Design the shaft that joins propeller, motor bell and bearings in a quadcopter's direct drive. Heights are from the top face of the upper bearing.

- Bearings: bore 8 mm, inner rings 10.6 mm outside. The lower one ends at -23 mm, and a spacer fills the gap between them.
- An M4 x 8 screw with a 1 mm washer draws the inner rings together from below.
- Bell cap: bore 9.00 mm, hub from 5.5 to 10.5 mm. It must never work loose on the shaft.
- Propeller: bore 8.03 mm, hub from 10.5 to 24.5 mm, then an M8 lock nut 11.1 mm high.
- The bell must lift out of the bearings for service.
- 75 N of lift, 1.7 N m, up to 13,000 rpm. Low mass.
- Yearly need: 8,000.

The seats need close, hard, concentric surfaces, so the shaft is turned from 420 stainless steel, hardened, and then ground on its three seats.

The journal is 7.99 mm, a sliding fit that lets the bell out. A 10.5 mm collar rests on the upper inner ring and carries the cap. The shaft ends 0.3 mm short of the washer, so the M4 screw clamps the rings and not the shaft. Its thread is 9 mm deep for 6.7 mm of screw.

The cap's seat is 9.04 mm, 0.04 mm tight in the bore. It ends 0.5 mm below the cap's top, so the propeller bears on the cap alone. Above it an 8 mm stud reaches 37 mm, with thread from 21.5 mm up, inside the hub, so the nut can always tighten.

A 4 mm bore, 30 mm deep, saves about 3 g. Even if the thread's root took the whole torque, it would see 1,700 / 45 = 38 MPa.

The model, in build123d:

```python
"""Motor shaft. The propeller's end is up; z = 0 lies 27.5 mm below the top face of the upper bearing."""

import math
from build123d import *

PITCH = {2: 0.4, 3: 0.5, 4: 0.7, 8: 1.25}
BEARING_BORE = 8
JOURNAL_D = BEARING_BORE - 0.01  # slides in the bearings, so that the bell lifts out
COLUMN_TOP = 27.5
LOWER_BEARING_Z = 4.5
LEAD_IN = 0.3
RING_Z = 12
RING_H = 18
CAP_Z = RING_Z + RING_H
SEAT_Z = 38
CAP_UNDER = 3
HUB_BORE, HUB_PRESS, HUB_SEAT_TOP = 9, 0.04, SEAT_Z - 0.5  # pressed into the cap with retaining compound
COLLAR_D = 10.5
SHAFT_TOP = 64.5
STUD_CHAMFER = 0.8
SHAFT_Z = LOWER_BEARING_Z + 0.3  # it ends short of the washer
SHAFT_THREAD, SHAFT_DRILL, HOLLOW_D, HOLLOW_DEPTH = 9, 16, 4, 30


def lathed(points):
    """The half section (r, z) of a round piece."""
    with BuildSketch(Plane.XZ) as section:
        with BuildLine():
            Polyline(*points, close=True)
        make_face()
    return section.sketch


def drill_point(d):
    return d / 2 / math.tan(math.radians(59))


journal, seat, core, c = JOURNAL_D / 2, (HUB_BORE + HUB_PRESS) / 2, (4 - PITCH[4]) / 2, LEAD_IN
collar_top, seat_top, floor = CAP_Z + CAP_UNDER, HUB_SEAT_TOP, SHAFT_TOP - HOLLOW_DEPTH
with BuildPart() as shaft:
    revolve(lathed([(0, SHAFT_Z + SHAFT_DRILL + drill_point(2 * core)), (core, SHAFT_Z + SHAFT_DRILL), (core, SHAFT_Z + SHAFT_THREAD), (2, SHAFT_Z + SHAFT_THREAD), (2, SHAFT_Z),
                    (journal - c, SHAFT_Z), (journal, SHAFT_Z + c), (journal, COLUMN_TOP), (COLLAR_D / 2, COLUMN_TOP), (COLLAR_D / 2, collar_top), (seat, collar_top),
                    (seat, seat_top + 4 - seat), (4, seat_top), (4, SHAFT_TOP - STUD_CHAMFER), (4 - STUD_CHAMFER, SHAFT_TOP),
                    (HOLLOW_D / 2, SHAFT_TOP), (HOLLOW_D / 2, floor), (0, floor - drill_point(HOLLOW_D))]), Axis.Z)

result = shaft.part
```
